- Drives the three planet gears of a bought cycloidal reducer in a robot's shoulder, straight from the motor.
- Datum: the end of the motor's shaft. The shaft is 22 mm across, with a key 6 wide, 2.5 proud and 24 long, and an M6 thread 16 deep in its end.
- Planets: module 1, 60 teeth, cut 0.06 mm thin, hardened, centred 40.5 mm from the axis, from 34 to 44 mm beyond the datum.
- The reducer's bore round the shaft is 36 mm.
- Peak 15 N m, up to 4900 rpm, in grease.
- Pilots and warmth can shift the mesh by 0.12 mm radially.
- We can't grind tooth flanks. 300 a year.

The centre distance fixes the teeth: 2 x 40.5 - 60 = 21. At 15 N m each planet takes 15 / 0.0105 / 3 = 476 N. The gear meets three hardened partners in every turn, so I choose 16MnCr5, hobbed and case-hardened.

Hardening distorts the teeth and we can't grind them. So this gear is cut 0.06 modules thin; with as much on the planets, the mesh has 0.12 / (2 tan 20°) = 0.16 mm of radial room, for 0.12 needed.

The teeth run from 33.5 to 45 mm and cover the planets' whole width. Behind them an 18 mm neck, thinner than the root, lets the hob run out. A 33 mm sleeve grips the shaft and clears the reducer's bore by 1.5 mm all round. The bore is blind, so it has a 2 mm relief at its end, for the keyway tool to run out. The keyway's corners lie on 28.2 mm, further out than the middle of its floor. A relief of 27.8 mm would clear only that middle, and the tool's corners would run into 0.2 mm of solid steel. So I turn it to 28.6 mm, which leaves 2.2 mm of wall round it. One long M6 screw through the neck holds the gear on the shaft, with its head sunk in the toothed end.

CAD program (FreeCAD, mm):

```python
"""Input gear 2."""

import FreeCAD as App
import Part
from FreeCAD import Vector
import math
from math import cos, radians, sin

LEAD = 0.5  # lead-in chamfer
QUENCHED_BACKLASH = 0.06  # of each gear, in modules: case-hardened after hobbing
CLEAR = {3: 3.4, 4: 4.5, 5: 5.5, 6: 6.6, 8: 9, 10: 11, 12: 13.5}  # clearance holes
SINK = {3: 6.5, 4: 7.8, 5: 9.5, 6: 11, 8: 14.5, 10: 17.5, 12: 20}  # counterbores

# the reducer
back = 34  # the output's rear face lies so far behind the plane between the unit's discs
through = 36  # through the middle
module = 1  # of the spur stage
sun = 21
planet_w = 10
REDUCER_2_Y = 92

# the motor
shaft = (22, 55)  # diameter, length
key = (6, 2.5, 24)  # width, height above the shaft, length
MOTOR_2_Y = 38


def polar(r, angle):
    return r * cos(radians(angle)), r * sin(radians(angle))


def spin(profile):
    """Revolves (radius, height) corners about the z axis."""
    points = [Vector(r, 0, h) for r, h in profile]
    half = Part.Face(Part.makePolygon(points + points[:1]))
    return half.revolve(Vector(0, 0, 0), Vector(0, 0, 1), 360)


def flank(module, teeth, steps, backlash):
    """(radius, half angle) up an involute tooth of 20 degrees, from root to tip."""
    pitch, inv = module * teeth / 2, lambda a: math.tan(a) - a
    base, root, tip = pitch * cos(radians(20)), pitch - 1.25 * module, pitch + module
    half = module * (math.pi / 2 - backlash) / (2 * pitch) + inv(radians(20))
    radii = [max(base, root) + (tip - max(base, root)) * (k / steps) ** 1.5 for k in range(steps + 1)]
    return ([(root, half)] if root < base - 0.05 else []) + [(r, half - inv(math.acos(base / r))) for r in radii]


def gear(module, teeth, backlash):
    """The outline of a spur gear, with a tooth on +x."""
    side = flank(module, teeth, 3, backlash)
    tooth = [(r, -a) for r, a in side] + side[::-1]
    points = [Vector(*polar(r, 360 * k / teeth + math.degrees(a)), 0) for k in range(teeth) for r, a in tooth]
    n = len(side)
    edges = []
    for k in range(0, len(points), n):
        curve = Part.BSplineCurve()
        curve.interpolate(points[k:k + n])
        edges += [curve.toShape(), Part.LineSegment(points[k + n - 1], points[(k + n) % len(points)]).toShape()]
    return Part.Face(Part.Wire(edges))


RELIEF = 2
width = planet_w + 1.5
reach = REDUCER_2_Y + back + planet_w + 2 - MOTOR_2_Y - shaft[1]  # from the end of the motor's shaft to the end of the teeth
sleeve = through - 3
screw = 6

# z = 0 is the end of the motor's shaft
bore, mouth, start = shaft[0] / 2, -key[2] - 4, reach - width
root = module * (sun / 2 - 1.5)
relief = bore + key[1] + 0.8  # for the keyway tool to run out; clears the keyway's corners too

blank = spin([(0, mouth), (sleeve / 2 - LEAD, mouth), (sleeve / 2, mouth + LEAD), (sleeve / 2, 5), (sleeve / 2 - 1, 6),
              (root, 6), (root, start), (0, start)])
teeth = gear(module, sun, QUENCHED_BACKLASH).translated(Vector(0, 0, start)).extrude(Vector(0, 0, width))
hollow = spin([(0, mouth), (bore + LEAD, mouth), (bore, mouth + LEAD), (bore, -RELIEF), (relief, -RELIEF), (relief, 0),
               (CLEAR[screw] / 2, 0), (CLEAR[screw] / 2, reach - screw - 0.5), (SINK[screw] / 2, reach - screw - 0.5),
               (SINK[screw] / 2, reach), (0, reach)])
keyway = Part.makeBox(bore + key[1] + 0.3, key[0], -RELIEF - mouth, Vector(0, -key[0] / 2, mouth))

result = blank.fuse(teeth).removeSplitter().cut(hollow).cut(keyway).removeSplitter()
Part.show(result)
```
